- Removable plate on which controls are mounted inside a wall box, and built up on the bench first. At least 280 mm square.
- It goes in and out through an opening of 338 x 331 mm, held by hand.
- Datum: the plate's centre. Four fixed 3/8-16 studs, 9.5 mm in diameter, stand on a 280 mm square. The plate rests on their 18 mm collars, under nuts.
- A terminal rail lies across it, 90 mm below centre, on two M5 screws 225 mm apart. It must be changeable from the front with the plate in place.
- Load: 20 kg of gear, centre of gravity 100 mm in front, on a vertical wall.
- Plate, rail and studs must be bonded to earth.

The plate should be as large as the opening lets through with fingers round it. At 312 mm square it has 13 mm to spare at each end one way and 9.5 mm the other.

I use 2.5 mm DC01, laser cut flat. The gear's moment is 200 N x 0.1 m = 20 N m. Half of that bends the plate across the middle, where the section is 325 mm³, so the stress is about 31 MPa. No folded edges are needed, which keeps it simple to pass through the opening.

The stud holes are 12.7 mm, so each stud may stand 1.6 mm off its place after welding, and the collar still carries the hole's edge.

The rail's two holes are tapped M5, about three threads deep, because nobody can hold a nut behind a fitted plate. White powder coat covers the rest; threads and earthing faces are masked, so that rail and studs touch bare metal. Corners have a 6 mm radius.

The model, in FreeCAD:

```python
"""Subpanel. It lies on its back, centred on the origin; +x is up on the wall, and z = 0 is the face that rests on the collars."""

import FreeCAD as App
import Part
from FreeCAD import Vector

HEAVY_T = 2.5  # thickness of the plate
PANEL, PANEL_R, PANEL_HOLE, STUD_SPAN = 312, 6, 12.7, 280  # passes the opening with finger room at its ends
RAIL_X = -90
RAIL_SCREWS = 225
RAIL_SCREW_D = 5


def panel_blank():
    blank = Part.makeBox(PANEL, PANEL, HEAVY_T, Vector(-PANEL / 2, -PANEL / 2, 0))
    corners = [e for e in blank.Edges if e.BoundBox.ZLength > HEAVY_T / 2]
    blank = blank.makeFillet(PANEL_R, corners)
    holes = [
        Part.makeCylinder(PANEL_HOLE / 2, HEAVY_T, Vector(x, y, 0))
        for x in (-STUD_SPAN / 2, STUD_SPAN / 2)
        for y in (-STUD_SPAN / 2, STUD_SPAN / 2)
    ]
    return blank.cut(holes)


panel = panel_blank()
screws = [  # tapped M5, so that the rail is changed from the front
    Part.makeCylinder(RAIL_SCREW_D / 2, HEAVY_T, Vector(RAIL_X, y, 0))
    for y in (-RAIL_SCREWS / 2, RAIL_SCREWS / 2)
]
panel = panel.cut(screws)

result = panel
Part.show(result)
```
